Two upright side plates protect a quadcopter's camera. This part ties them together at the rear, where their edges slope at 45°. Datum: middle of the slope's foot, x across, y up the slope, in mm.

- The side plates are 3 mm thick, with inner faces at x = ±19.5. The slope is 16.26 long. Each edge carries a tab 6 long and 2 high, centred at y = 8.13.
- A horizontal top plate, 2.5 thick, has its underside level with the slope's foot. Its front edge lies 1 mm behind the foot.
- The cage roof's underside is level with the slope's head. Two fingers of the roof, from x = 11.5 to 16 on each side, reach 3.5 mm aft of the head.
- It must come off without tools once the roof is removed and the top plate loosened.
- Knocks in a crash, no steady load. 500 a year.

The neighbours can hold this part by themselves, so it has no screws. It is a 2 mm routed plate of phenolic laminate, as thick as the tabs are high, so the tabs end flush.

Two slots of 3.1 x 6.1 mm drop over the tabs with 0.1 mm of play and fix the distance between the side plates. Their corners are relieved so that square tabs seat fully. The plate is 49 mm wide. Outside the reliefs 1.5 mm of material remains, which is where a hard crash will break it, and it is a cheap part to lose.

The foot starts 0.7 mm up the slope, so its outer edge sits just ahead of the top plate's front edge and cannot swing out. At the head, a step 2.05 mm down the slope leaves the plate 0.04 mm under each roof finger, which keeps it on its tabs. The middle of the upper edge is cut down to half height.

The model, in CadQuery:

```python
"""Cage back. Ties the side plates together on their slanted edges; y runs up the slant. Its foot is caught by the top plate, its head by the roof's fingers."""

from math import radians, sin
import cadquery as cq

SIDES = (1, -1)  # left, right
BUTTON_H = 1.65  # head of ISO 7380 M3: the aircraft stands on these
BOTTOM_T = 3
ARM_T = 5
MID_T = 2.5
SIDE_T = 3
BACK_T = 2
POST_L = 33
CAGE_H = 52
Z_BOTTOM = BUTTON_H
Z_ARM = Z_BOTTOM + BOTTOM_T
Z_MID = Z_ARM + ARM_T
Z_BAY = Z_MID + MID_T
Z_TOP = Z_BAY + POST_L
CAGE_X = 19.5  # inner face of a side plate
RAMP_ANGLE = 45
SHOULDER_H = Z_TOP - Z_ARM  # the top plate bears here and clamps the side plate to the floor
RAMP_L = (CAGE_H - SHOULDER_H) / sin(radians(RAMP_ANGLE))
TAB_PLAY = 0.1
TAB_RELIEF = 0.9
RAMP_TAB_L, BACK_FOOT = 6, 0.7
ROOF_HALF = 24.5
FINGER_XS = (11.5, 16)


def other_side(rows):
    return [(-x, *rest) for x, *rest in rows]


def whole(half):
    """The outline that is symmetric about x = 0, from its left half."""
    return half + other_side(half)[::-1]


def pairs(*points):
    return [(side * x, y) for x, y in points for side in SIDES]


step, under_finger = FINGER_XS[1] + 1.5, RAMP_L - BACK_T - 0.05

# rows of (x, y, corner radius)
outline = whole([
    (ROOF_HALF, BACK_FOOT, 1),
    (ROOF_HALF, RAMP_L, 1),
    (step, RAMP_L, 0.5),
    (step, under_finger, 1),
    (FINGER_XS[0] - 1, under_finger, 2),
    (7.5, RAMP_L / 2, 3),
])
plate = cq.Workplane("XY").polyline([row[:2] for row in outline]).close().extrude(BACK_T)
for x, y, radius in outline:
    plate = plate.edges(cq.selectors.NearestToPointSelector((x, y, BACK_T / 2))).fillet(radius)

# dogbone slots for the tabs of the side plates
slots = pairs((CAGE_X + SIDE_T / 2, RAMP_L / 2))
width, length = SIDE_T + TAB_PLAY, RAMP_TAB_L + TAB_PLAY
plate = (
    plate.pushPoints(slots)
    .rect(width, length)
    .cutThruAll()
    .pushPoints(slots)
    .rect(width - TAB_RELIEF, length - TAB_RELIEF, forConstruction=True)
    .vertices()
    .circle(TAB_RELIEF)
    .cutThruAll()
)

result = plate
```
